On top of our lifter's barrel, a gauge and an air valve sit where a slack chain or a crane hook can land on them. A small roof covers them. You are designing the piece that holds up each end of that roof.

Datum: midway between two cast bosses, at the height of their tops. The bosses are 22 mm across, tapped M6, 109 mm to the left and right. What needs cover lies between 65 mm left and 54 mm right, and up to 84 mm high.

The roof is a 40 x 40 x 4 mm angle, 156 mm long, ridge up at 137 mm; it will be welded between the two ends. Allow 500 N down on the roof. The guard must lift off to reach the gauge. 400 pieces a year.

One folded piece serves as both wall and foot. It is 4.76 mm S235, laser-cut and bent once, and it welds readily to the roof.

The wall is a gable 62 mm wide, 107 mm high at the eaves and 138 mm at the peak. Its 45° slopes follow the angle, which is about 57 mm across its legs, so there is an edge to weld along. Its inner face stands 78 mm from the middle, level with the roof's end and clear of gauge and valve.

The foot turns outward for 44 mm, which leaves the screw open to a key from above. Its 6.6 mm hole is 31 mm from the inner face. Half of the 500 N bends the foot over the 17.6 mm between wall and boss: 4.4 Nm, or about 19 MPa. The bend has a 5 mm inside radius, and the foot's outer corners are rounded to 18 mm.

CAD program (CadQuery, mm):

```python
"""Guard side. A gable with a foot; the inner face stands on x = 0."""

import cadquery as cq

CLEAR = {3: 3.4, 4: 4.5, 5: 5.5, 6: 6.6, 8: 9, 10: 11, 12: 13, 16: 17}
T48 = 4.76
GUARD_W = 62
GUARD_EAVE = 107
GUARD_FOOT = 44
GUARD_HOLE = 31
GUARD_BEND = 5
GUARD_FOOT_R = 18


bent = (
    cq.Workplane("XZ")
    .polyline([(0, 0), (GUARD_FOOT, 0), (GUARD_FOOT, T48), (T48, T48), (T48, GUARD_EAVE + GUARD_W), (0, GUARD_EAVE + GUARD_W)])
    .close()
    .extrude(GUARD_W / 2, both=True)
    .edges(cq.selectors.NearestToPointSelector((T48, 0, T48)))
    .fillet(GUARD_BEND)
    .edges(cq.selectors.NearestToPointSelector((0, 0, 0)))
    .fillet(GUARD_BEND + T48)
)

gable = (
    cq.Workplane("YZ")
    .polyline([(-GUARD_W, 0), (GUARD_W, 0), (GUARD_W, GUARD_EAVE - GUARD_W / 2), (0, GUARD_EAVE + GUARD_W / 2), (-GUARD_W, GUARD_EAVE - GUARD_W / 2)])
    .close()
    .extrude(GUARD_FOOT)
)

result = (
    bent.intersect(gable)
    .edges("|Z and >X")
    .fillet(GUARD_FOOT_R)
    .copyWorkplane(cq.Workplane("XY", origin=(GUARD_HOLE, 0, T48)))
    .hole(CLEAR[6], T48)
)
```
